Crews steer a hanging 500 kg lifting beam by hand from its ends. Design the grip for one end.

- It is fixed for good to the domed end of a tank, centred on the tank's axis, with the grip upright.
- Datum: the tank's weld edge. The dome has a flat 70 mm across, 67 mm out from the datum. From the flat's edge it falls away with a 190 mm radius; 90 mm from the axis it stands 59 mm out.
- Room for a gloved hand: at least 120 mm along the grip and 35 mm behind it.
- The beam's length limit leaves 142 mm beyond the datum.
- Load: 500 N in any direction, mostly sideways. It is never used for lifting.
- Outdoors, often wet.
- Yearly need: 40.

One bent bar does the job: a U of 16 mm round S235, with two legs welded to the dome. There are no loose parts and no sharp edges.

The legs are 196 mm apart between centres. With bends of 24 mm radius, 148 mm of straight grip remains. The grip's centre line stands 116 mm from the weld edge, so a hand has 41 mm behind it at the flat.

Each leg is 57 mm long to the grip's centre line and cut square. Its inner edge touches the dome and the weld fills the wedge outside it, which saves shaping the ends.

A sideways push of 500 N puts 250 N on each leg: 250 × 57 / 402 mm³ = 35 MPa at the weld, low for this steel.

The model, in CadQuery:

```python
"""Handle. The origin is the middle of the grip's centre line, 116 mm out from the tank's weld edge; X points away from the tank, Z up."""

from math import asin, cos, degrees, radians, sqrt
import cadquery as cq

TANK_D = 267
TANK_R = TANK_D / 2
SHELL_START, SHELL_LENGTH = 398, 960
SHELL_END = SHELL_START + SHELL_LENGTH
HEAD_SKIRT = 20
HEAD_KNUCKLE = 33
HEAD_CROWN = 190
HEAD_FLAT = 35  # radius of the flat that the spinning lathe clamps
HEAD_SLOPE = degrees(asin((TANK_R - HEAD_KNUCKLE - HEAD_FLAT) / (HEAD_CROWN - HEAD_KNUCKLE)))
CROWN_Z = HEAD_SKIRT - (HEAD_CROWN - HEAD_KNUCKLE) * cos(radians(HEAD_SLOPE))
HANDLE_D, HANDLE_SPAN, HANDLE_X, HANDLE_BEND = 16, 196, 1474, 24
HANDLE_LEG = HANDLE_X - SHELL_END - CROWN_Z - sqrt(HEAD_CROWN**2 - ((HANDLE_SPAN - HANDLE_D) / 2 - HEAD_FLAT) ** 2)


def make_handle():
    end = HANDLE_SPAN / 2
    way = (
        cq.Workplane("XZ")
        .moveTo(-HANDLE_LEG, -end)
        .lineTo(-HANDLE_BEND, -end)
        .tangentArcPoint((0, -end + HANDLE_BEND), relative=False)
        .lineTo(0, end - HANDLE_BEND)
        .tangentArcPoint((-HANDLE_BEND, end), relative=False)
        .lineTo(-HANDLE_LEG, end)
    )
    return cq.Workplane("YZ", origin=(-HANDLE_LEG, 0, -end)).circle(HANDLE_D / 2).sweep(way)


result = make_handle()
```
